- Covers a service opening in a picking table and lies flush with its top.
- Datum: the opening's centre. The opening is 790 (x) by 960 (y) with R 5 corners, in a table top 4.76 thick.
- Ledges run under the two 960 sides, over the middle 740 of their length. They reach in to x ±380, and their upper faces are level with the table's underside. Nothing supports the other two sides.
- One person lifts it out from above, without tools.
- Somebody may lean on it with 100 N; nobody stands on it.
- 60 a year.

To lie flush on the ledges the hatch must be as thick as the table, so it is 4.76 mm 5052 sheet, laser cut and powder coated. At 788 x 958 it has 1 mm of gap all round and laps each ledge by 14 mm; pushed hard to one side, it still laps by 13.

It spans about 775 mm between the ledges. Its own weight bends it by some 0.9 mm, and 100 N in the middle add nearly 2. That is fine for leaning on, and no stiffeners are needed.

It weighs 788 x 958 x 4.76 mm³ x 2.68 g/cm³ = 9.6 kg. Two finger holes of 22 mm, 400 apart and 49 from one short edge, let one person tip it up with both hands. It simply rests in place. The cut edges are broken by 0.3.

CAD program (build123d, mm):

```python
"""Hatch."""

from build123d import *

HATCH_OPENING = (790, 960)
LINER_T = 4.76
LID_GAP = 1
FINGER_HOLE = 22
EDGE_BREAK = 0.3  # by hand, on the cut edges of sheets and profiles too large to tumble

with BuildPart() as sheet:
    with BuildSketch():
        RectangleRounded(*[size - 2 * LID_GAP for size in HATCH_OPENING], 5)
        with Locations(*[(x, HATCH_OPENING[1] / 2 - 50) for x in (-200, 200)]):
            Circle(FINGER_HOLE / 2, mode=Mode.SUBTRACT)
    extrude(amount=LINER_T)
    chamfer(sheet.faces().filter_by(Plane.XY).edges(), EDGE_BREAK)

result = sheet.part
```
